Purpose: keep a servo motor's front bearing in its housing when the shaft is pushed inward with 392 N.

Take the bearing's rear face as the datum. The bearing is 62 outside, its inner ring is 36.6 outside, and a 33 mm shaft collar turns behind it. The outer ring stands 0.3 proud of the housing, which offers three blind M3 threads, 8 deep, on a 71 circle. The rotor's end turns 5.5 behind the datum, and the winding's supports begin at radius 41. The part is fitted from the rotor's side, before the rotor goes in, and nothing on it may work loose afterwards. It runs in dry, warm air inside the motor. We make 12,000 motors a year, one in each.

A flat ring does this job. I blank it from 4 mm S235 in a compound die, outside and bore in one stroke, so the two are concentric.

The bore is 54: it overlaps the bearing's outer ring by 4 mm all round and stays well clear of the turning inner ring. The outside is 80, inside the winding's 82. Because the bearing stands proud, the screws pull the ring onto it and not onto the housing; 4 mm of thickness spreads three screws' pull round the circle.

That leaves 1.5 mm to the rotor, too little for screw heads. The three holes are therefore countersunk for M3, and the cones also centre the ring. They are drilled in a jig after blanking, since a punch doesn't leave a countersink. The screws go in with thread-locking compound, so that none backs out into the rotor.

CAD program (build123d, mm):

```python
"""Bearing retainer."""

import math
from functools import cache
from build123d import *

def polar(radius, angle):
    return radius * math.cos(math.radians(angle)), radius * math.sin(math.radians(angle))


def pattern(radius, count, start=0):
    return [polar(radius, start + 360 * k / count) for k in range(count)]


CLEARANCE = {2: 2.2, 2.5: 2.7, 3: 3.4, 4: 4.5, 6: 6.6}
RETAINER_PCD = 71
RETAINER_SCREWS = pattern(RETAINER_PCD / 2, 3, 90)
RETAINER_D, RETAINER_BORE, RETAINER_T = 80, 54, 4
COUNTERSINK_D = 6.72  # ISO 10642 M3


@cache
def make_bearing_retainer():
    """It is screwed on from inside before the rotor goes in; the countersunk heads centre it.

    z = 0 is the countersunk face, toward the rotor; the face at z = 4 bears on the bearing's rear face, the brief's datum.
    """
    with BuildPart() as retainer:
        with BuildSketch():
            Circle(RETAINER_D / 2)
            Circle(RETAINER_BORE / 2, mode=Mode.SUBTRACT)
        extrude(amount=RETAINER_T)
        with Locations(*[Location((x, y, 0), (180, 0, 0)) for x, y in RETAINER_SCREWS]):
            CounterSinkHole(CLEARANCE[3] / 2, COUNTERSINK_D / 2, counter_sink_angle=90)
    return retainer.part


result = make_bearing_retainer()
```
